An auger hood of 4 mm sheet is open at both ends and would flap there. Each end needs a stiffener that also braces the skid under it. Datum: the hood's rear face and the floor; x runs forward.
- The hood's outside runs through (0, 2), (0, 140), (37, 213), (127, 252) and (177, 246), the last a curve of 154 radius, to its front lip at (225, 214).
- The hood ends 220 mm from the centreline. The skid lies 180 to 220 from it.
- The skid's upper face is 5 high from the hood back to about x -35, then turns up 74° round a 20 radius.
- The inside of the hood must stay free for the auger.
- The head can put 0.85 kN on one skid, at x -53.
- Sludge, scraping along walls.
- 80 a year.

The inside is taken, so the stiffener stands on edge outside the hood, where a narrow plate adds much depth to a thin sheet. I laser cut it from 6 mm 304. Its inner edge copies the hood's outer face, so it can be welded along its whole length and also holds the bent sheet to shape.

It stands 16 mm proud behind the rear wall, 14 to 22 over the steep slope above it, 14 to 16 over the roof, and tapers to about 7 at the front lip, where there is least to hold.

At the foot the plate widens rearward to about x -66 and sits on the skid's upper face. The skid load acts 37 mm behind the narrow upright: 0.85 kN x 37 = 31 N m. The foot is 37 mm deep there, 1,369 mm³, so 23 MPa. The upright above it is weaker, at 16 mm deep and 256 mm³. The load acts 45 mm behind its middle: 0.85 kN x 45 = 38 N m, so 149 MPa, and 9 MPa of thrust makes 158 MPa. That is without the hood's help, and still under the 210 MPa or so at which 304 yields. An 8 mm radius eases the inner corner between foot and upright.

The model, in FreeCAD:

```python
"""End rib. Drawn from the side: x runs forward, with the hood's rear face at x = 813, and y is the height above the floor."""

import math

import FreeCAD as App
import Part
from FreeCAD import Vector

HOOD_T = 4
HOOD_BEND = 5
HOOD_BACK = 813
VISOR_R = 150
HOOD_PATH = [(1038, 214), (990, 246, VISOR_R), (940, 252, HOOD_BEND), (850, 213, HOOD_BEND), (HOOD_BACK, 140, HOOD_BEND), (HOOD_BACK, 2)]
RIB_T = 6
RIB_CREST = [(1030, 205), (1042, 220), (998, 254, 120), (942, 268, 10)]
SKID_T = 4
SKID_BEND = 20
SKID_PATH = [(710, 76), (746, 50, SKID_BEND), (760, 1, SKID_BEND), (HOOD_BACK, 1)]


def outline(*corners):
    """A polygon; a third number rounds that corner."""
    points = [Vector(c[0], c[1], 0) for c in corners]
    bends = []
    for previous, point, following, corner in zip(points[-1:] + points[:-1], points, points[1:] + points[:1], corners):
        if len(corner) > 2:
            radius = corner[2]
            before = (point - previous).normalize()
            after = (following - point).normalize()
            half = before.getAngle(after) / 2
            start = point - before * (radius * math.tan(half))
            middle = point + (after - before).normalize() * (radius / math.cos(half) - radius)
            end = point + after * (radius * math.tan(half))
            bends.append((start, middle, end))
        else:
            bends.append((point,))
    edges = []
    for bend, following in zip(bends, bends[1:] + bends[:1]):
        if len(bend) > 1:
            edges.append(Part.Arc(*bend).toShape())
        edges.append(Part.LineSegment(bend[-1], following[0]).toShape())
    return Part.Face(Part.Wire(edges))


def sheet_far_face(path, thickness):
    """The corners of the far face of a sheet that lies to the left of path; a third number is that bend's inside radius."""
    points = [Vector(p[0], p[1], 0) for p in path]
    ways = [(b - a).normalize() for a, b in zip(points, points[1:])]
    far = []
    for point, given, before, after in zip(points, path, ways[:1] + ways, ways + ways[-1:]):
        along = before + after
        mitre = Vector(-along.y, along.x, 0) * (1 / (1 + before.dot(after)))
        left = before.cross(after).z > 0
        corner = point + mitre * thickness
        far.append((corner.x, corner.y, *[r + thickness * (not left) for r in given[2:]]))
    return far


def hood_room():
    """All that the hood's outer face encloses."""
    return outline(*[(*p[:2], *[r + HOOD_T for r in p[2:]]) for p in HOOD_PATH[:-1]], (HOOD_BACK, -20), (900, -20))


up = Vector(0, 0, RIB_T)
rib = outline((820, 0), *RIB_CREST, (830, 222, 10), (797, 140, 10), (797, 42, 8), (740, 55), (740, 0)).extrude(up)
rib = rib.cut(hood_room().extrude(up))
rib = rib.cut(outline(*sheet_far_face(SKID_PATH, SKID_T), (HOOD_BACK, -5), (700, -5)).extrude(up))  # it stands on the skid

result = rib.removeSplitter()
Part.show(result)
```
